Six laminated cores make up a stepper motor's rotor, and this sheet closes one end of each; the other 30 sheets of a core share its outline. It runs in a 50 mm bore with a 0.1 mm gap, needs 50 teeth for 1.8° steps, and presses onto a 21.05 mm shaft seat with a slot 5 mm wide whose floor lies 8.7 mm from the axis. The sheet before it has four pegs, 2.02 mm across and 0.25 mm high, on the diagonals 17 mm from the axis, and a flat ring magnet or the next core may lie against its outer face. North and south cores must stand half a tooth pitch apart, each core passes on 2 N m, and 120,000 of these sheets are needed yearly.

The outer face has to stay flat for the magnet, so this sheet has no pegs. Four pierced 2 mm holes take the pegs of the sheet before it and grip them by 0.02 mm. It comes from the same progressive die as the rest of the core, in 0.5 mm M400-50A, with the peg punches set to pierce.

A tab 4.98 mm wide in the 21 mm bore fits the shaft's slot, with its tip 8.9 mm from the axis, 0.2 mm clear of the floor. The teeth stand a quarter pitch, 1.8°, off that tab. A core that is turned over therefore lands half a pitch on, and north and south cores need only one die.

The bore is nominally 0.05 mm tight on its seat, so the press fit carries the torque and the tab only sets the angle. Gaps between teeth are 2.1 mm wide and 1.2 mm deep, which leaves tips of about 1 mm. The outside is ground to 49.8 mm on the finished rotor.

The model, in CadQuery:

```python
"""Rotor end lamination."""

from math import radians, tan
import cadquery as cq


SHEET = 0.5
LOCK_D = 2
ROTOR_LOCK_AT = 17  # four a sheet, on the diagonals
BORE_D = 50
AIR_GAP = 0.1
TEETH = 50
GULLET_W, GULLET_DEPTH, GULLET_FLANK, GULLET_R = 2.1, 1.2, 20, 0.3  # the teeth widen toward their roots, which then saturate later
TOOTH_PITCH = 360 / TEETH
ROTOR_D = BORE_D - 2 * AIR_GAP
ROTOR_BORE = 21
TAB_W = 4.98
TAB_TIP = 8.9
TAB_R = 0.3


def slope(height, angle):
    return height * tan(radians(angle))


def gullet(radius, beyond=0.2):
    """The gap between two teeth on +x, cut inward from that radius. It begins a little beyond their tips."""
    mouth, floor = GULLET_W / 2 + slope(beyond, GULLET_FLANK), GULLET_W / 2 - slope(GULLET_DEPTH, GULLET_FLANK)
    start, end = radius + beyond, radius - GULLET_DEPTH
    corners = [(start, -mouth), (start, mouth), (end, floor), (end, -floor)]
    return cq.Sketch().polygon(corners + corners[:1]).vertices("<X").fillet(GULLET_R)


tab = (
    cq.Workplane("XY")
    .box(ROTOR_BORE - 2 * TAB_TIP, TAB_W, SHEET, centered=(True, True, False))
    .edges("|Z")
    .fillet(TAB_R)
    .translate((-ROTOR_BORE / 2, 0, 0))
)

gullets = (
    cq.Workplane("XY")
    .polarArray(0, TOOTH_PITCH / 4, 360, TEETH)
    .placeSketch(gullet(ROTOR_D / 2))
    .extrude(SHEET)
)

sheet = (
    cq.Workplane("XY")
    .circle(ROTOR_D / 2)
    .circle(ROTOR_BORE / 2)
    .extrude(SHEET)
    .union(tab)
    .cut(gullets)
)

result = (
    sheet.faces(">Z")
    .workplane(origin=(0, 0, 0))
    .polarArray(ROTOR_LOCK_AT, 45, 360, 4)
    .hole(LOCK_D)
)
```
